This is the forearm of a life-size prosthetic hand, 30 a year, used indoors. Heights count from its foot, y from its axis to the rear. It bolts from inside to an ISO 9409-1-31.5-4-M5 flange centred at y = 6.5, or stands on a bench. A servo pack, 64 mm wide over its drives and 115 high, slides in from the front, stands at height 15 and ends at y = 22. There 2.9 mm thread-forming screws reach 8 mm further, at x = ±19, heights 19 and 72. At height 133 it carries a wrist collar, 63 × 54 mm oval, and a plug enters an oval seat 55 × 47 mm, 6 mm deep. Four flat leads, 3.9 × 1.3 mm, leave at the front of the foot and need strain relief. At stall, tendons ahead of the rear wall pull the hand down with 630 N. It may be 100 mm across.

The pack has to come in from the front, so I leave the shell open ahead of y = −5 and close it only in a foot ring 14.4 mm high. The pull bends the remaining rear wall, and a 22 mm radius eases the corner where the opening meets the ring.

It prints in PLA, standing on its foot. The wall is 2.5 mm, and 3.5 to 5 mm round the plug's seat. The screw bosses have sloping undersides, so they need no support, and two ledges at height 15 carry the pack.

The 7 mm floor has four 5.5 mm holes on a 31.5 mm circle, a 20.2 mm centre bore and a 5.1 mm dowel hole, with room for 10 mm washers. Ahead of the flange the leads drop through a 50 mm wide opening and pass under the ring in a notch 28 mm wide and 1.8 mm high. Two eyes behind the ring take cable ties. Only notch and eyes need support.

The part in build123d (millimetres):

```python
"""Forearm shell."""

import math
from bisect import bisect
from itertools import accumulate
from build123d import *

ARM = [(0, 42.5, 41), (15, 42.5, 41), (45, 41, 38.5), (70, 39.5, 36),
       (92, 38, 34), (112, 35.5, 31), (133, 31.5, 27), (147, 29.5, 25.5)]
ARM_FRONT, ARM_BACK = 2.1, 3  # fullness of the section: 2 is an ellipse
WALL = 2.5
FLOOR = 7
RING_H = 14.4
WINDOW_Y, WINDOW_R, RIM_R = -5, 22, 1
LEAD_WELL_W, LEAD_WELL_Y = 50, -14  # opening in the floor
NOTCH_X0, NOTCH_X1, NOTCH_H = -21, 7, 1.8  # the leads pass under the foot ring
EYE_XS, EYE_Y, EYE_W, EYE_BAR, EYE_TOP = (-15.3, 0.5), -28, 8.4, 3, 9.3  # behind the ring, two leads are tied to each eye
STRAP_W = 2.5
STRAP_T = 1
STRAP_Z = 6
FLANGE_Y, FLANGE_PCD, FLANGE_BOLT, FLANGE_WASHER, FLANGE_PILOT, FLANGE_DOWEL = 6.5, 31.5, 5.5, 11, 20.2, 5.1
SHELL_TOP, WRIST = 133, 147
SEAT_A, SEAT_B, SEAT_DEPTH = 27.5, 23.5, 6  # lock cap's seat in shell and collar
LEAD_IN = 0.5
HOLDER_Z0 = 15
PLATE_Y = 17
PLATE_T = 5
MOUNT_X = 19
MOUNT_ZS = (19, 72)
MOUNT_W = 8
PILOT_D = 2.4
MOUNT_SCREW_L = 13


def outline(x0, x1, y0, y1, front, back, mid=0.0, count=32):
    """Points at even steps round a section that is widest at y = mid. front and back: 2 is an ellipse, 7 nearly square."""
    fine = []
    for k in range(241):
        c, s = math.cos(math.radians(1.5 * k)), math.sin(math.radians(1.5 * k))
        power = back if c > 0 else front
        size = (abs(c) ** power + abs(s) ** power) ** (-1 / power)
        fine.append(((x0 + x1) / 2 - (x1 - x0) / 2 * s * size, mid + (y1 - mid if c > 0 else mid - y0) * c * size))
    run = [0, *accumulate(math.dist(a, b) for a, b in zip(fine, fine[1:]))]
    points = []
    for k in range(count):
        s = run[-1] * k / count
        i = bisect(run, s) - 1
        points.append(mix(fine[i], fine[i + 1], (s - run[i]) / (run[i + 1] - run[i])))
    return points


def mix(a, b, t):
    return tuple(u + (v - u) * t for u, v in zip(a, b))


def row_at(rows, z):
    """The row at height z, on curves that pass through the given rows and never overshoot them."""
    rates = [[(v - u) / (b[0] - a[0]) for u, v in zip(a, b)] for a, b in zip(rows, rows[1:])]
    slopes = [rates[0], *([2 * p * q / (p + q) if p * q > 0 else 0 for p, q in zip(a, b)] for a, b in zip(rates, rates[1:])), rates[-1]]
    k = min(max(bisect([r[0] for r in rows], z) - 1, 0), len(rows) - 2)
    h = rows[k + 1][0] - rows[k][0]
    t = (z - rows[k][0]) / h
    weights = (1 + 2 * t) * (1 - t) ** 2, t * t * (3 - 2 * t), t * (1 - t) ** 2 * h, t * t * (t - 1) * h
    return [sum(w * v for w, v in zip(weights, column)) for column in zip(rows[k], rows[k + 1], slopes[k], slopes[k + 1])]


def steps(a, b, count):
    return [a + (b - a) * k / count for k in range(count + 1)]


def hoop(points):
    return Wire([Edge.make_spline([Vector(p) for p in points], periodic=True, parameters=list(range(len(points) + 1)))])


def hull(rings):
    """A smooth solid through rings of points."""
    return Solid.make_loft([hoop(ring) for ring in rings])


def oval(a, b, z=0.0, count=32):
    return [(x, y, z) for x, y in outline(-a, a, -b, b, ARM_FRONT, ARM_BACK, count=count)]


def arm_body(z0, z1, inset=0.0, count=12):
    return hull([oval(a - inset, b - inset, z) for z, a, b in (row_at(ARM, z) for z in steps(z0, z1, count))])


def seat_face(inset=0.0, z=0.0):
    return Face(hoop(oval(SEAT_A - inset, SEAT_B - inset, z)))


FLANGE_BOLTS = [Pos(0, FLANGE_Y) * Rot(0, 0, angle) * Pos(FLANGE_PCD / 2, 0) for angle in range(45, 360, 90)]
FLANGE_DOWEL_PLACE = Pos(0, FLANGE_Y + FLANGE_PCD / 2)


def window():
    """The open palm side of the forearm."""
    with BuildPart() as opening:
        with BuildSketch(Plane.YZ) as side:
            with Locations((WINDOW_Y, RING_H)):
                Rectangle(60, WRIST, align=(Align.MAX, Align.MIN))
            fillet(side.vertices().group_by(Axis.Y)[0].sort_by(Axis.X)[-1], WINDOW_R)
        extrude(amount=60, both=True)
    return opening.part


def seat_lead_in(toward):
    """The chamfer at the mouth of the lock cap's seat, where shell and collar meet."""
    return [seat_face(LEAD_IN, SHELL_TOP - 2 * toward * LEAD_IN), seat_face(-2 * LEAD_IN, SHELL_TOP + toward * LEAD_IN)]


seat_z = SHELL_TOP - SEAT_DEPTH
ramp_z = seat_z - 6
plate_back = PLATE_Y + PLATE_T
with BuildPart() as bosses:  # the holder's screws go into them
    for z in MOUNT_ZS:
        for x in (-MOUNT_X, MOUNT_X):
            with BuildSketch(Plane.YZ.offset(x)):
                with Locations((plate_back, z - MOUNT_W / 2)):
                    Polygon((0, MOUNT_W), (0, 0), (20, -24), (20, MOUNT_W), align=None)
            extrude(amount=MOUNT_W / 2, both=True)
    with Locations(*[(x, PLATE_Y, HOLDER_Z0) for x in (-MOUNT_X, MOUNT_X)]):
        Box(MOUNT_W, 20, HOLDER_Z0, align=(Align.CENTER, Align.MIN, Align.MAX))  # ledges that the holder stands on
    with Locations(*FLANGE_BOLTS):  # room for the bolts' heads and washers
        Cylinder(FLANGE_WASHER / 2, 2 * HOLDER_Z0, align=(Align.CENTER, Align.CENTER, Align.MIN), mode=Mode.SUBTRACT)
with BuildPart() as room:
    add(arm_body(1, ramp_z, WALL))
    with Locations((0, 0, FLOOR)):
        Box(100, 100, 20, align=(Align.CENTER, Align.CENTER, Align.MAX), mode=Mode.SUBTRACT)
    _, a, b = row_at(ARM, ramp_z)
    loft([Face(hoop(oval(a - WALL, b - WALL, ramp_z))), seat_face(z=seat_z)])
    extrude(seat_face(z=seat_z), amount=SEAT_DEPTH + 1, dir=(0, 0, 1))
    add(bosses.part, mode=Mode.SUBTRACT)
with BuildPart() as well:  # the leads drop through the floor behind the ring
    extrude(Face(hoop(oval(ARM[0][1] - WALL - 0.5, ARM[0][2] - WALL - 0.5, -1))), amount=FLOOR + 2, dir=(0, 0, 1))
    with BuildSketch(Plane.XY.offset(-1)):
        with Locations((0, LEAD_WELL_Y)):
            RectangleRounded(LEAD_WELL_W, 40, 3, align=(Align.CENTER, Align.MAX))
    extrude(amount=FLOOR + 2, mode=Mode.INTERSECT)
with BuildPart() as shell:
    add(arm_body(0, SHELL_TOP))
    add(window(), mode=Mode.SUBTRACT)
    fillet(shell.edges(Select.NEW).filter_by(GeomType.LINE, reverse=True), RIM_R)
    add(room.part, mode=Mode.SUBTRACT)
    loft(seat_lead_in(1), mode=Mode.SUBTRACT)
    add(well.part, mode=Mode.SUBTRACT)
    with Locations((NOTCH_X0, LEAD_WELL_Y - 5, 0)):
        Box(NOTCH_X1 - NOTCH_X0, 30, NOTCH_H, align=(Align.MIN, Align.MAX, Align.MIN), mode=Mode.SUBTRACT)
    with BuildSketch(*[Plane.YZ.offset(x) for x in EYE_XS]) as eyes:
        with Locations((EYE_Y, NOTCH_H)):
            Rectangle(ARM[0][2] + EYE_Y, EYE_TOP - NOTCH_H, align=(Align.MAX, Align.MIN))
        fillet(eyes.vertices().group_by(Axis.X)[-1].sort_by(Axis.Y)[0], 2.4)
        with Locations((EYE_Y - EYE_BAR, STRAP_Z)):
            Rectangle(STRAP_T + 1, STRAP_W + 1, align=(Align.MAX, Align.CENTER), mode=Mode.SUBTRACT)
    add(extrude(amount=EYE_W / 2, both=True, mode=Mode.PRIVATE) & arm_body(0, RING_H, 1, count=2))
    with Locations(*[Location((x, plate_back, z), (90, 0, 0)) for x in (-MOUNT_X, MOUNT_X) for z in MOUNT_ZS]):
        CounterSinkHole(PILOT_D / 2, PILOT_D / 2 + LEAD_IN, MOUNT_SCREW_L - PLATE_T + 1.5, counter_sink_angle=90)
    for d, places in ((FLANGE_BOLT, FLANGE_BOLTS), (FLANGE_PILOT, [Pos(0, FLANGE_Y)]), (FLANGE_DOWEL, [FLANGE_DOWEL_PLACE])):
        with Locations(*[place * Rot(180, 0, 0) for place in places]):  # bolted from inside, before the holder goes in
            CounterSinkHole(d / 2, d / 2 + LEAD_IN, FLOOR, counter_sink_angle=90)

result = shell.part
```
